When someone lifts a 9 kg robotic mower by its rear handle, this part must open a safety switch; 20,000 are needed a year. It works in the handle bar's hollow, 9 mm wide and open below. Measured up from the bar's underside at mid-length, a switch plunger points down with its tip at 5.2 mm and opens after 0.8 mm of its 2.1 mm. Two fixed stops beside it end at 7 mm, the hollow's roof is at 17 mm, and two 3 mm cross pins lie at 6.5 mm, 43 mm to each side. A coil spring, 6 mm outside and 4.8 mm inside, hangs from the roof 16 mm to one side; it gives 3.6 N at 12 mm long and 6 N at 10 mm. Fingers may press anywhere, even at one end, and may put the full 88 N on it, outdoors in rain and sun.

Fingers must meet it before the bar, so it is a trough 100 mm long that stands 4 mm below the underside. Its rim lies at 5 mm, 0.2 mm short of the plunger, and meets the stops after 2 mm. The switch opens halfway, at 1 mm.

It hangs on the pins in upright slots 7 mm long, which let either end rise 4 mm. Pressed at one end, it rocks about the far pin and the middle rises half as far, so the switch opens at 2 mm.

Once home it passes the hand's load to the stops. With 88 N spread over 80 mm, the 2 mm walls see about 15 MPa at the middle, low for ASA, which also stands sunlight.

A cross rib meets the plunger. Spring pegs on both sides let it go in either way round, and four 3 mm holes drain it. It is injection moulded, with one slide for both slots.

The part in CadQuery (millimetres):

```python
"""Lift trigger, as it hangs at rest. x runs along the handle's bar, whose underside at mid-length is at (0, 182.5, 130); z points up."""

import cadquery as cq

RIM_Z = 150
HANDLE_Y = 190
HANDLE_BAR = 15
HANDLE_H = 20
TRIGGER, TRIGGER_WALL, TRIGGER_R, TRIGGER_PROUD = (100, 8.5), 2, 3, 4
TRIGGER_Y = HANDLE_Y - HANDLE_BAR / 2
TRIGGER_Z = 135
TRIGGER_TRAVEL = 2
TRIGGER_PIN, TRIGGER_HANGS, TRIGGER_SLOT, TRIGGER_EAR = (3, 14), (43, 136.5), 3.6, (9, 5.5)  # it hangs on two pins at this x and z, and rocks about one if the other end is pressed
TRIGGER_SPRING_X = -16
TRIGGER_PEG = (4.2, 3.5)
TRIGGER_DRAINS, TRIGGER_DRAIN_D = [(8, TRIGGER_Y), (30, TRIGGER_Y)], 3


def both(*spots):
    """Each place and its mirror image."""
    return [(side * x, *rest) for x, *rest in spots for side in (1, -1)]


def ribs(spots, length, width, z0, z1, angle=0.6):
    """Straight ribs, length along x and width along y at z0, that thin toward z1."""
    return (
        cq.Workplane("XY", origin=(0, TRIGGER_Y, z0))
        .pushPoints(spots)
        .rect(length, width)
        .extrude(z1 - z0, taper=angle)
    )


def trigger_form(wall):
    long, wide = TRIGGER
    plan = (
        cq.Sketch()
        .rect(long - 2 * wall, wide - 2 * wall)
        .vertices()
        .fillet(TRIGGER_R + 0.5 - wall)
    )
    return (
        cq.Workplane("XY", origin=(0, TRIGGER_Y, TRIGGER_Z))
        .workplane(invert=True)
        .placeSketch(plan)
        .extrude(TRIGGER_Z - (RIM_Z - HANDLE_H - TRIGGER_PROUD + wall), taper=1)
        .faces("<Z")
        .edges()
        .fillet(TRIGGER_R - wall)
    )


def trigger_slots():
    """At rest each pin lies in the top of its slot; either end of the trigger can rise twice as far as its middle."""
    x, z = TRIGGER_HANGS
    return (
        cq.Workplane("XZ", origin=(0, TRIGGER_Y, 0))
        .pushPoints(both((x, z - TRIGGER_TRAVEL)))
        .slot2D(TRIGGER_PIN[0] + 2 * TRIGGER_TRAVEL, TRIGGER_SLOT, 90)
        .extrude(TRIGGER[1], both=True)
    )


(wide, high), side, foot = TRIGGER_EAR, (TRIGGER[1] - TRIGGER_WALL) / 2, RIM_Z - HANDLE_H - TRIGGER_PROUD
seats = [(TRIGGER_SPRING_X, 0), (-TRIGGER_SPRING_X, 0)]
ears = ribs(
    both((TRIGGER_HANGS[0], side), (TRIGGER_HANGS[0], -side)),
    wide, TRIGGER_WALL, TRIGGER_Z, TRIGGER_Z + high,
)
# The middle rib meets the plunger; a seat for the spring on each side lets it go in either way round
cross_ribs = ribs([(0, 0), *seats], 2.4, 2 * side, foot + 1.5, TRIGGER_Z)
pegs = ribs(seats, 2.0, TRIGGER_PEG[0], TRIGGER_Z, TRIGGER_Z + TRIGGER_PEG[1])
drains = (
    cq.Workplane("XY", origin=(0, 0, foot))
    .pushPoints(both(*TRIGGER_DRAINS))
    .circle(TRIGGER_DRAIN_D / 2)
    .extrude(TRIGGER_Z - foot)
)

result = (
    trigger_form(0)
    .cut(trigger_form(TRIGGER_WALL))
    .union(ears)
    .union(cross_ribs)
    .union(pegs)
    .cut(trigger_slots())
    .cut(drains)
)
```
